This plate is the foot of a 1,120 kg robot and pedestal, and passes their loads into a concrete floor.

- A 300 mm square column is welded on at the centre.
- Eight upright gussets, 25 mm thick, are welded on in pairs, 77 mm to either side of each centre line. They end 475 mm from the centre.
- Four M24 resin anchors hold the plate down. Their nuts must be reachable with a socket.
- Four M16 screws level the plate before the anchors are tightened.
- An emergency stop brings a tipping moment of 14 kN m from any side.
- The free patch of floor is 1.4 m square. People walk past it.
- 1,000 a year.

The tipping moment sets the width. On a 1,200 mm square, an anchor 515 mm from the centre lies 1,115 mm from the far edge, so even alone it would take only 14 / 1.115 = 12.6 kN.

I put the anchors on the centre lines, 40 mm beyond the gusset feet. The plate then bends over a short lever, 76 mm to the nearest gusset corner: 12.6 kN × 76 mm = 960 N m, about 61 MPa in a strip 150 mm wide and 25 mm thick. The 26 mm holes leave 1 mm round each stud.

The levelling threads sit on the diagonals, 580 mm out, for a wide stance. Beyond them the corners do no work, so I cut off 260 mm, which saves 27 kg and some shins.

The screws lift the plate off the floor, while the sums above let its far edge bear. The gap must therefore be filled with non-shrink grout, and the grout be hard, before the anchors are tightened. On the screws alone the lever would shrink to 925 mm, and the pull on an anchor would grow to 14 / 0.925 = 15.1 kN.

S235 welds readily. A laser cuts the outline and the anchor holes from flat plate, and the M16 threads are then made in a jig. The upper outside edge has a 1.5 mm chamfer, which holds paint better than a sharp edge.

CAD program (CadQuery, mm):

```python
"""Floor plate."""

import cadquery as cq

PLATE_EDGE = 1.5  # chamfer on the upper outside edge
FLOOR_PLATE, FLOOR_CORNER, FLOOR_T = 1200, 260, 25
ANCHORS = dict(radius=1030 / 2, startAngle=0, angle=360, count=4)
ANCHOR_D = 26
LEVELLING = dict(radius=1160 / 2, startAngle=45, angle=360, count=4)
LEVELLING_D = 16


def cut_corners(side, corner):
    a, b = side / 2, side / 2 - corner
    return [(a, -b), (a, b), (b, a), (-b, a), (-a, b), (-a, -b), (-b, -a), (b, -a)]


plate = (
    cq.Workplane("XY")
    .polyline(cut_corners(FLOOR_PLATE, FLOOR_CORNER))
    .close()
    .extrude(FLOOR_T)
    .faces(">Z")
    .edges()
    .chamfer(PLATE_EDGE)
    .faces(">Z")
    .workplane()
    .polarArray(**ANCHORS)
    .hole(ANCHOR_D)
    .faces(">Z")
    .workplane()
    .polarArray(**LEVELLING)
    .hole(LEVELLING_D)
)

result = plate
```
